Needed: 4,000 housings a year to enclose the motor and controller of a sealed 24 V actuator. The motor hangs on the gear housing, so this part carries only its own clamping and the wash jet.

- Contents, measured forward from the gear housing's face: a motor 59 mm in diameter, then a board and its leads, reaching 131 mm in all. Leads of up to 3 mm run along the motor, 23 to 31° to the side of the screw square's axes.
- Each end meets a flat casting through a 1 mm gasket, which must close to 0.8 mm.
- Each end takes four M4 screws on a 52 x 52 mm square, drawn to 1.5 kN each. They reach 12.8 to 14.2 mm into this part.
- Hollow dowels round the screws, 6 mm outside and 8 mm long, stand 2 mm deep in the castings and must bottom in both parts.
- The neighbouring guide housing leaves 39 mm on one side of the motor axis.
- Heat leaves only through the walls. Pressure washing, -20 to +65 °C.

The same section is needed over the full length, with screws at both ends, so I extrude it in 6063-T6 and saw it to 134 mm. That covers the 131 mm of contents. A casting this deep would need draft and lose room round the motor.

The section is an octagon, 66 mm across the flats with 2 mm walls. It leaves 1.5 mm beside the motor at the flats and more near the octagon's corners, where the leads run. Four round lobes carry the screw ports, extruded at 3.3 mm so that they are tapped M4 without drilling first.

Each port is tapped 18 mm deep and counterbored 6 mm wide by 5.2 mm deep. With 2 mm in the casting, that leaves 0.8 mm of the 8 mm dowel, which is the gasket's gap. The ends are faced square for the gaskets. Anodising protects the aluminium against washing.

CAD program (CadQuery, mm):

```python
"""Motor profile. z = 0 is its front end; the gear housing's face lies behind the other end, at z = 134.8."""

import cadquery as cq

GASKET_GAP = 0.8
PITCH = {3: 0.5, 4: 0.7, 5: 0.8, 6: 1}
SLEEVE = {4: (4.2, 6, 8), 6: (6.2, 8, 10)}
SLEEVE_IN = 2
CAN_W, CAN_WALL, CAN_LOBE, CAN_PORT, CAN_CORNER = 66, 2, 5.5, 26, 13.5
CAN_PORTS = [(x, y) for x in (-CAN_PORT, CAN_PORT) for y in (-CAN_PORT, CAN_PORT)]
CAN_L = 134
CAN_TAP = 18


def sleeve_depth(size):
    """How deep a hollow dowel stands in a profile. It bottoms there and in the casting, and so sets the gasket's gap."""
    return SLEEVE[size][2] - SLEEVE_IN - GASKET_GAP


def port_hole(size, depth, chamfer):
    """A screw hole down from z = 0, with a seat for its hollow dowel and a lead-in at the mouth."""
    r, seat = size / 2, SLEEVE[size][1] / 2
    return (
        cq.Workplane("XZ")
        .polyline([
            (0, 0),
            (seat + chamfer, 0),
            (seat, -chamfer),
            (seat, -sleeve_depth(size)),
            (r, -sleeve_depth(size)),
            (r, -depth),
            (0, -depth),
        ])
        .close()
        .revolve(360, (0, 0), (0, 1))
        .val()
    )


def octagon(width, corner):
    return cq.Workplane("XY").rect(width, width).extrude(CAN_L).edges("|Z").chamfer(corner)


def port_rods(r):
    return cq.Workplane("XY").pushPoints(CAN_PORTS).circle(r).extrude(CAN_L)


def at_lobe(edge):
    """Whether an upright edge lies where a lobe meets the can's slanted side."""
    c = edge.Center()
    return CAN_W / 2 - CAN_CORNER + 1.5 < min(abs(c.x), abs(c.y)) < CAN_PORT - 1


def can_outline():
    return (
        octagon(CAN_W, CAN_CORNER)
        .edges("|Z")
        .fillet(4)
        .union(port_rods(CAN_LOBE))
        .edges("|Z")
        .filter(at_lobe)
        .fillet(0.8)
    )


def can_room(wall=CAN_WALL, boss=4.3, blend=1):
    return (
        octagon(CAN_W - 2 * wall, CAN_CORNER - 1.2)
        .cut(port_rods(boss))
        .edges("|Z")
        .fillet(blend)
    )


part = can_outline().cut(can_room()).cut(port_rods((4 - PITCH[4]) / 2))

port = port_hole(4, CAN_TAP, 0.3)
for end in (">Z", "<Z"):
    part = (
        part.faces(end)
        .workplane(origin=(0, 0, 0))
        .pushPoints(CAN_PORTS)
        .cutEach(lambda loc: port.moved(loc), True)
    )

result = part
```
